One part in each arm's pod must carry the motor and the rotor's two bushes. Heights run from the gear cover's rim, which clamps it at 0; x runs outward from the rotor axis.

- Pod: supports it at −1.2, on ledges at (−5, ±12.4) and on bosses at (7.1, ±9.1) with 1.7 mm screws through them. Walls: radius 13.3 round the rotor axis, 5.8 round the motor's.
- Motor: 8.5 × 20 mm, axis at x −10.5, front at −1.2, shaft up, 4.1 mm pinion already fitted. Its leads rise on the side away from the rotor.
- Bushes: 3.5 mm, flanges 4.5 × 0.6, outer faces at +0.6 and −11.1.
- Gear: 18.1 mm across, its rim from +1.

The mesh pushes with 1.7 N and the rotor lifts 0.8 N. The motor sheds 1 W hovering, 6 W for a moment if blocked, and is cooled by air from above. Ambient reaches 40 °C. 400,000 a year.

The gears only run well if the 10.5 mm between the axes holds while the motor is warm. So both seats are in one moulding, in glass-filled nylon, which stays stiff where ABS would soften.

A 1.2 mm plate fills the pod's outline and is clamped between its supports and the cover. Below it hangs a sleeve for the motor, 10.8 mm long. Its bore narrows to 8.42 mm over the top 2.8 mm and grips the 8.5 mm can; a slit 2.6 mm wide lets it spring and gives the leads their way up. A 5 mm hole above lets the fitted pinion through.

The bushes press into both ends of a 5.8 mm tube, with their flanges on its end faces. A 1.2 mm rib ties tube and sleeve together against the mesh force.

Three 6.5 mm holes in the plate, under the gear, pass the cooling air.

The part in CadQuery (millimetres):

```python
"""Motor holder, drawn in its place in the arm: x runs from the arm's pivot and z from the ground.
The brief's zero, on the rotor axis at the gear cover's rim, is at x = 46, z = 35.5."""

import math
import cadquery as cq

WALL = 1.2
FINE_DRAFT = math.tan(math.radians(0.6))  # ribs, bosses and bores
CLEAR_D = 2.0
ARM_LENGTH = 46
ARM_Z1 = 35.5
POD_SCREW_R, POD_SCREW_ANGLE = 11.5, 52
COVER_R = 13.15
COVER_LOBE_R = 5.5
MODULE = 0.3
PINION_TEETH = 11
GEAR_TEETH = 59
CENTRES = MODULE * (PINION_TEETH + GEAR_TEETH) / 2
MOTOR_X = ARM_LENGTH - CENTRES
MOTOR_D = 8.5
HOLDER_Z = ARM_Z1 - WALL
SLEEVE_R, SLEEVE_Z, TUBE_R, TUBE_Z = 5.4, 23.5, 2.9, 25
BUSH_D = 3.5
BUSH_SEAT_DEPTH = 2.7


def drafted(x0, x1, y0, y1, z0, z1, draft=FINE_DRAFT):
    """A rectangle at z0 that narrows toward z1."""
    length, width = x1 - x0, y1 - y0
    less = 2 * abs(z1 - z0) * draft
    return (
        cq.Workplane("XY", origin=((x0 + x1) / 2, (y0 + y1) / 2, z0))
        .rect(length, width)
        .workplane(offset=z1 - z0)
        .rect(length - less, width - less)
        .loft(ruled=True)
    )


def turned(at, *levels):
    """A round solid through (height, radius)."""
    outline = [(0, levels[0][0]), *[(r, z) for z, r in levels], (0, levels[-1][0])]
    return cq.Workplane("XZ", origin=(*at, 0)).polyline(outline).close().revolve(360, (0, 0, 0), (0, 1, 0))


def peg(at, d, z0, z1, draft=FINE_DRAFT):
    """A boss or core pin, d across at its tip z0, that widens toward its root z1."""
    return turned(at, (z0, d / 2), (z1, d / 2 + abs(z1 - z0) * draft))


ROTOR_AT, MOTOR_AT = (ARM_LENGTH, 0), (MOTOR_X, 0)


def holder_bush_seats():
    r, deep = BUSH_D / 2 - 0.02, BUSH_SEAT_DEPTH
    return turned(
        ROTOR_AT,
        (TUBE_Z, r + 0.3),
        (TUBE_Z + 0.3, r),
        (TUBE_Z + deep, r),
        (TUBE_Z + deep, r - 0.2),
        (ARM_Z1 - deep, r - 0.3),
        (ARM_Z1 - deep, r),
        (ARM_Z1 - 0.3, r),
        (ARM_Z1, r + 0.3),
    )


motor_bore = turned(
    MOTOR_AT,
    (SLEEVE_Z, MOTOR_D / 2 + 0.25),
    (SLEEVE_Z + 0.4, MOTOR_D / 2 + 0.04),
    (HOLDER_Z - 2.8, MOTOR_D / 2 - 0.04),
    (HOLDER_Z, MOTOR_D / 2 - 0.04),
)

holder = (
    turned(ROTOR_AT, (HOLDER_Z, COVER_R - 0.05), (ARM_Z1, COVER_R))
    .union(turned(MOTOR_AT, (HOLDER_Z, COVER_LOBE_R + 0.1), (ARM_Z1, COVER_LOBE_R + 0.15)))
    .union(peg(MOTOR_AT, 2 * SLEEVE_R, SLEEVE_Z, HOLDER_Z))
    .union(peg(ROTOR_AT, 2 * TUBE_R, TUBE_Z, HOLDER_Z))
    .union(drafted(MOTOR_X + 4, ARM_LENGTH - 2, -0.6, 0.6, HOLDER_Z, TUBE_Z + 1))
    .cut(motor_bore)
    .cut(drafted(MOTOR_X - 7, MOTOR_X - 3, -1.3, 1.3, HOLDER_Z, SLEEVE_Z, -FINE_DRAFT))  # the sleeve's slit carries the leads
    .cut(holder_bush_seats())
)

holder = (
    holder.copyWorkplane(cq.Workplane("XY", origin=(*ROTOR_AT, ARM_Z1)))
    .pushPoints([(-CENTRES, 0)])
    .hole(5, WALL)
    .polarArray(POD_SCREW_R, -POD_SCREW_ANGLE, 2 * POD_SCREW_ANGLE, 2)
    .hole(CLEAR_D + 0.2, WALL)
    .polarArray(8, -95, 190, 3)
    .hole(6.5, WALL)
)

result = holder
```
